The top of a robot pedestal needs a lid that a fitter can take off while the arm stays bolted down. With the pedestal's front edge as zero, the arm's seat is a plate 230 mm wide from 1 to 354 mm back, with 6 mm corners and its top 1168 mm above the floor; nothing above it may be disturbed. Side and back covers, 350 mm wide outside and reaching 464 mm back, end at 1153 mm, and M5 screws pass through them at 1136 mm: on each side at 54 and 404 mm, and at the back 30 mm either side of the middle. A cabinet 350 mm wide, with its top 1165 mm above the floor, stands against the front edge and closes that side. Yearly quantity: 300.

If the lid surrounded the seat, the arm would have to come off first. The lid is therefore a U, open at the front, and slides out to the rear. Its cut-out is 232 mm wide and ends at 355 mm, which leaves 1 mm round the seat plate.

The top lies at 1165 mm, 3 mm below the seat, so it passes under anything that stands there. Skirts 52 mm deep fold down at both sides and the back. They lap the covers by 40 mm and take the same six M5 screws, 29 mm below the top, so one row of screws holds both lid and covers. The side skirts are 351 mm apart inside: at 350 mm, just the covers' width, four coats of some 0.08 mm would make the lid 0.3 mm too tight, and it would bind. The back skirt stands 0.5 mm off its cover too. The holes are in line with the covers', and the screws draw the skirts in. Two-millimetre DC01, laser-cut, bent and powder coated, is stiff enough with three folded edges.

The part in OpenSCAD (millimetres):

```openscad
// Pedestal lid. The pedestal's front edge is at y = 1106, and z = 0 is the lid's top, 1165 above the floor.

$fn = 96;

SHEET = 2;
SHEET_R = 2;
STATION_HALF = 175;
STATION_TOP = 1165;
PEDESTAL_FRONT = 1106;
PEDESTAL_BACK = 1570;
SKIRT = 52;
SKIRT_PLAY = 0.5;  // between each skirt and its cover, for the powder coats; the screws draw the skirts in
SEAT_HALF = 115;
SEAT_BACK = 1460;
SEAT_CORNER = 6;
COVER_Z = 642;
COVER_SCREW_Z = 494;
COVER_SCREW_Y = [1160, 1510];
COVER_SCREW_X = [-30, 30];
MOUNT = 200;
SEAM = 1;
CLEAR = 5.5;  // for M5
SEAT_FRONT = PEDESTAL_FRONT + 1;
eps = 0.01;

// A rectangle to the left of and below the origin, its upper right corner rounded.
module rounded(width, height, r) {
    hull() {
        translate([-r, -r]) circle(r);
        translate([-width, -height]) square([width - r, height]);
        translate([-width, -height]) square([width, height - r]);
    }
}

// The section of bent sheet whose outer faces meet at the origin.
module folded(width, height) {
    difference() {
        rounded(width, height, SHEET_R + SHEET);
        translate([-SHEET, -SHEET]) rounded(width, height, SHEET_R);
    }
}

// Folds a sheet, its top at z = 0, down on both sides and at the back.
module tray(half, front, back, height) {
    corner = SHEET + SHEET_R + 1;
    translate([0, back - corner, 0])
        rotate([90, 0, 0])
            linear_extrude(back - corner - front)
                for (side = [0, 1])
                    mirror([side, 0]) translate([half, 0]) folded(half + SHEET, height);
    translate([0, back, 0])
        rotate([90, 0, 90])
            linear_extrude(2 * (half - corner), center = true)
                folded(2 * corner, height);
}

// Where the screws of the covers enter.
module cover_screws(z) {
    half = STATION_HALF + SKIRT_PLAY + SHEET;
    for (y = COVER_SCREW_Y)
        translate([0, y, z])
            rotate([0, 90, 0])
                cylinder(d = CLEAR, h = 2 * (half + eps), center = true);
    for (x = COVER_SCREW_X)
        translate([x, PEDESTAL_BACK + SKIRT_PLAY + SHEET + eps, z])
            rotate([90, 0, 0])
                cylinder(d = CLEAR, h = SHEET + 2 * eps);
}

// It is cut out round the arm's seat, and comes off with the arm in place.
module pedestal_lid() {
    seat_r = SEAT_CORNER + SEAM;
    difference() {
        tray(STATION_HALF + SKIRT_PLAY + SHEET, SEAT_FRONT, PEDESTAL_BACK + SKIRT_PLAY + SHEET, SKIRT);
        translate([0, SEAT_BACK + SEAM - MOUNT, -SHEET - eps])
            linear_extrude(SHEET + 2 * eps)
                offset(r = seat_r)
                    square([2 * (SEAT_HALF + SEAM - seat_r), 2 * (MOUNT - seat_r)], center = true);
        cover_screws(COVER_Z + COVER_SCREW_Z - STATION_TOP);
    }
}

pedestal_lid();
```
